When our toy cat turns and bows its head, the fur round its neck must follow without pulling on the small motors. I want a hidden reserve of cloth between the body's fur and the neck's fur, made from two of these pieces per cat, 60,000 a year.

The two furs meet in a flat, sloping oval. Measured in its plane from the neck's turn axis, the oval reaches about 67 mm ahead, 122 behind and 62 to each side. One piece is sewn to the body's fur along it, the other to the neck's. Inside the oval, the neck and its free way need an opening from 31 mm behind the axis to 25 ahead, 44 mm wide.

I estimate that the head's travel draws between 9 and 65 mm of cloth, depending on the place round the neck. The slit in the padding where the reserve lies is 4.4 mm high. Nobody sees this part.

A fold pays out twice its depth, so 65 mm of travel needs a fold at least 33 mm deep at the worst place. Two flat rings do this: sewn together round their inner edges, and to the two furs round their outer ones, they make an inward pleat.

Both rings are the same piece, die-cut from plain cloth. Pile would only fill the slit and add drag. At 1 mm each, the two lie flat in 4.4 mm with room to slide.

The outer seam follows the furs' oval. The sewn opening is a smooth curve that reaches 51 mm ahead of the axis and 86 behind, and is about 73 mm wide. That leaves the neck's way free all round. The ring is about 16 mm wide in front and 36 behind, where a bowing head draws the most cloth, so it pays out roughly 32 mm in front and 72 behind.

Those widths run from seam to seam. Cut to them, the ring would lose 6 mm to the seam at each edge; the 24 mm left behind would pay out only 48 of the 65 mm. So the piece has 6 mm more cloth all round at both edges, and its opening is cut to reach 45 mm ahead and 80 behind, about 61 mm wide. The outer 6 mm is turned along the inside of the furs, out of the slit. The inner 6 mm is snipped, short of the stitches, and turned back between the rings, so that the sewn opening has its full size. The four layers there make 4 mm, which the slit still takes.

The curve has no corners, where a seam under pull would start to tear.

CAD program (build123d, mm):

```python
"""Neck pleat, drawn as it is cut, with 6 mm of seam allowance at both edges."""

import math
from build123d import *

NECK_Z = 134  # height at which the yaw and pitch axes meet
YAW = -30
PITCH = 12
NECK = Pos(0, 0, NECK_Z) * Rot(0, 0, YAW)
HEAD = NECK * Rot(0, -PITCH, 0)
CLOTH = 1  # thickness of the cloth
BODY_LOBES = {
    "barrel": ((-128, 0, 52), (128, 66, 84), 2.3),
    "rump": ((-214, 0, 40), (70, 56, 60), 2),
    "haunch": ((-209, 32, 46), (59, 40, 48), 2.2),
    "withers": ((-84, 0, 76), (86, 64, 70), 2.3),
    "chest": ((0, 0, 58), (60, 64, 70), 2.3),
    "shoulder": ((-38, 40, 12), (54, 41, 70), 2),
    "upper arm": ((22, 42, 42), (28, 26, 34), 2),
    "neck": ((6, 0, 104), (60, 61, 48), 2.3),
}
HEAD_LOBES = {
    "cranium": ((11, 0, 21), (46, 52, 36), 2.8),
    "cheek": ((21, 30, 8), (31, 35, 36), 2.3),
    "temple": ((23, 32, 39), (24, 22, 21), 2.4),
    "nape": ((-12, 0, 10), (36, 46, 40), 2),
}
MUZZLE_LOBES = {
    "whisker pad": ((55, 14, -2), (17, 17, 15), 2.1),
    "bridge": ((56, 0, 14), (16, 13, 14), 2.2),
    "chin": ((53, 0, -14), (16, 19, 12), 2.2),
}
BODY_BLEND, HEAD_BLEND, NECK_BLEND, MUZZLE_BLEND = 22, 12, 20, 5
LONG_PILE = 3.6
FACE_PILE = 1.4
LANES, FACE_LANES, LOCK_LENGTH, DROOP = 44, 30, 90, 0.002  # locks round the body and the face, and how fast they fall down the flanks
PILE_FROM, PILE_TO, PILE_SAG = (60, 0, 156), (-280, 0, 38), 42  # the pile lies round a sagging line from the nose to the root of the tail
NOSE_X, NOSE_Z = 70, 8
EYE_X = 55
EYE_Y = 22
EYE_Z = 25
EYE_LEAN = 12
EYE_LAND = 11.5
EAR_AT, EAR_LEAN, EAR_TURN = (28, 42, 47), 42, 14  # middle of the ear's base; it leans and turns outward
SHOULDER_SEAM = ((66, 0, 52), 28)
PLEAT_OPENING = [(51, 0), (48, 21), (31, 35), (0, 33), (-33, 26), (-62, 19), (-86, 0)]  # half of its fold, from the yaw axis
SEAM = 6  # allowance beyond the seam lines, at both edges
TAIL_HOLE_X = -275


def ease(t):
    t = min(max(t, 0), 1)
    return t * t * (3 - 2 * t)


def blend(a, b, reach):
    """The union of two forms, rounded where they meet."""
    return min(a, b) - reach * max(1 - abs(a - b) / reach, 0) ** 3 / 6


def lobes(table, reach, x, y, z):
    """How far a point lies outside a table's lobes, blended into one form."""
    found = 1000
    for (cx, cy, cz), (a, b, c), n in table.values():
        for side in {cy, -cy}:
            p, q, r = abs(x - cx) / a + 1e-9, abs(y - side) / b, abs(z - cz) / c
            k = (p**n + q**n + r**n) ** (1 / n)
            found = blend(found, (k - 1) * k ** (n - 1) / math.hypot(p ** (n - 1) / a, q ** (n - 1) / b, r ** (n - 1) / c), reach)
    return found


def scatter(i, j=0):
    """A number from 0 to 1 that differs from lock to lock."""
    return (i * i * 0.618 + j * j * 0.414 + i * j * 0.732 + j * 0.27) % 1


def locks(along, across, lanes):
    """Height of the pile, 0 to 1: staggered locks that swell, narrow and end in a point."""
    high = 0
    for lane in (math.floor(across), math.floor(across) + 1):
        row, s = divmod(along * (0.8 + 0.4 * scatter(lane % lanes, 3)) + scatter(lane % lanes), 1)
        own = scatter(lane % lanes, row)
        t = (across - lane - 0.4 * (own - 0.5) * s) / (1 - 0.25 * s)
        if abs(t) < 1:
            high += (0.6 + 0.4 * own) * math.sin(math.pi * s**1.4) * math.cos(math.pi * t / 2) ** 2
    return high


def within(plane):
    """A function that gives a point's coordinates in a plane's frame."""
    origin, axes = tuple(plane.origin), [tuple(v) for v in (plane.x_dir, plane.y_dir, plane.z_dir)]
    return lambda x, y, z: [(x - origin[0]) * a + (y - origin[1]) * b + (z - origin[2]) * c for a, b, c in axes]


def seam_plane(point, fall, frame=Location()):
    return Plane(frame * Pos(point) * Rot(0, fall, 0))


EAR = Pos(EAR_AT) * Rot(-EAR_LEAN, 0, 0) * Rot(0, 0, EAR_TURN)
SHOULDER = seam_plane(*SHOULDER_SEAM)
PILE = Plane(PILE_FROM, x_dir=(0, 1, 0), z_dir=Vector(PILE_TO) - Vector(PILE_FROM))
NOSE_ASIDE = (HEAD * Pos(NOSE_X, 0, NOSE_Z)).position.Y
in_head, in_ear, in_pile, in_shoulder = map(within, (Plane(HEAD), Plane(EAR), PILE, SHOULDER))


def trunk(x, y, z):
    return lobes(BODY_LOBES, BODY_BLEND, x, y, z)


def sag(back):
    return PILE_SAG * math.sin(math.pi * back / math.dist(PILE_FROM, PILE_TO)) * ease(back / 80)


def spread(back):
    """How much the locks have parted along the spine, so far behind the nose."""
    return math.exp(DROOP * (math.hypot(back - 90, 30) + back - 90) / 2)


def coat(x, y, z, head=True, pile=1):
    """How far a point lies outside the fur of body and head."""
    u, v, w = in_head(x, y, z)
    aside, down, back = in_pile(x, y - head * NOSE_ASIDE * ease(in_shoulder(x, y, z)[2] / 60), z)
    along, out = math.hypot(aside, down, back), trunk(x, y, z)
    if head and along < 190:
        out = blend(out, lobes(HEAD_LOBES, HEAD_BLEND, u, v, w), NECK_BLEND)
    down -= sag(back)
    half, parted = math.atan2(abs(aside), -down) / 2, spread(back)
    turn, lock = math.atan2(math.sin(half), math.cos(half) * parted) / math.pi, along / LOCK_LENGTH + math.sqrt(along) / 12
    girth = math.hypot(aside, down) * math.tau * (math.cos(half) ** 2 * parted + math.sin(half) ** 2 / parted)
    long = ease((along - 45 - max(w, 0) / 2) / 30)
    for high, lanes in ((LONG_PILE * long * ease((x - TAIL_HOLE_X) / 22), LANES), (FACE_PILE * ease((along - 32) / 18) * (1 - long), FACE_LANES)):
        if pile and high:
            out -= min(high, (girth / lanes) ** 2 / 16) * locks(lock, turn * lanes, lanes)
    if head and along < 110:
        land = (u - EYE_X) * math.cos(math.radians(EYE_LEAN)) + (abs(v) - EYE_Y) * math.sin(math.radians(EYE_LEAN))
        out += (land - out) * ease((EYE_LAND + 8 - math.hypot(abs(v) - EYE_Y, w - EYE_Z)) / 8) * ease((u - 25) / 15)
        out = blend(out, lobes(MUZZLE_LOBES, MUZZLE_BLEND, u, v, w), MUZZLE_BLEND)
        out += (u - NOSE_X - out) * ease((10 - math.hypot(v, w - NOSE_Z - 1)) / 5) * ease((u - 45) / 10)
        out = -blend(-out, -in_ear(u, abs(v), w)[2], 5)
    return out


def reach(form, start, way, guess=50):
    """How far a ray runs from inside a form to its surface."""
    (x, y, z), (a, b, c) = start, way
    near, far, t, last = 0, math.inf, guess, None
    for _ in range(40):
        out = form(x + a * t, y + b * t, z + c * t)
        if abs(out) < 0.005:
            break
        near, far = (near, t) if out > 0 else (t, far)
        rate = (out - last[1]) / (t - last[0]) if last and t != last[0] else 1
        last, t = (t, out), t - out / max(rate, 0.2)
        if not near < t < far:
            t = (near + min(far, near + 20)) / 2
    return t


def steps(a, b, count):
    return [a + (b - a) * k / count for k in range(count + 1)]


def drape(form, rays):
    """Rows of points on a form, from rows of rays (start, direction)."""
    rows, t = [], 50
    for row in rays:
        rows.append([Vector(start) + Vector(way) * (t := reach(form, start, way, t)) for start, way in row])
    return rows


def local(plane, rows):
    inside = within(plane)
    return [[Vector(inside(*p)) for p in row] for row in rows]


CUT = Mode.SUBTRACT


def slope(angle):
    return math.tan(math.radians(angle))


PLEAT = Plane((0, 0, SHOULDER_SEAM[0][2] + SHOULDER_SEAM[0][0] * slope(SHOULDER_SEAM[1])), x_dir=SHOULDER.x_dir, z_dir=SHOULDER.z_dir)


def pleat_opening(less=0):
    """What the pleat leaves open, in the plane of the shoulder seam."""
    half = [Vector(p) - Vector(p).normalized() * less for p in PLEAT_OPENING]
    return Face(Wire([Edge.make_spline(half + [Vector(p.X, -p.Y) for p in half[-2:0:-1]], periodic=True)]))


def pleat_rim():
    form, start = lambda *p: coat(*p, head=False, pile=0) + 0.8 * CLOTH, tuple(PLEAT.from_local_coords((-20, 0)))
    ways = [PLEAT.x_dir * math.cos(a) + PLEAT.y_dir * math.sin(a) for a in steps(0, math.tau, 90)[:-1]]
    return [(p.X, p.Y) for p in local(PLEAT, drape(form, [[(start, tuple(way)) for way in ways]]))[0]]


def beyond(line, by):
    """A closed line of points round the yaw axis, moved outward by so much, square to itself."""
    moved = []
    for k, p in enumerate(line):
        along = line[(k + 1) % len(line)] - line[k - 1]
        out = Vector(along.Y, -along.X).normalized()
        q = p + out * (by * math.copysign(1, out.dot(p)))
        moved.append((q.X, q.Y))
    return moved


fold = pleat_opening().edges()[0]  # the inner seam line
cut_rim = beyond([Vector(p) for p in pleat_rim()], SEAM)
cut_opening = beyond([fold @ t for t in steps(0, 1, 90)[:-1]], -SEAM)

with BuildPart() as pleat:
    with BuildSketch():
        Polygon(*cut_rim, align=None)
        add(Face(Wire([Edge.make_spline(cut_opening, periodic=True)])), mode=CUT)
    extrude(amount=CLOTH)

result = pleat.part
```
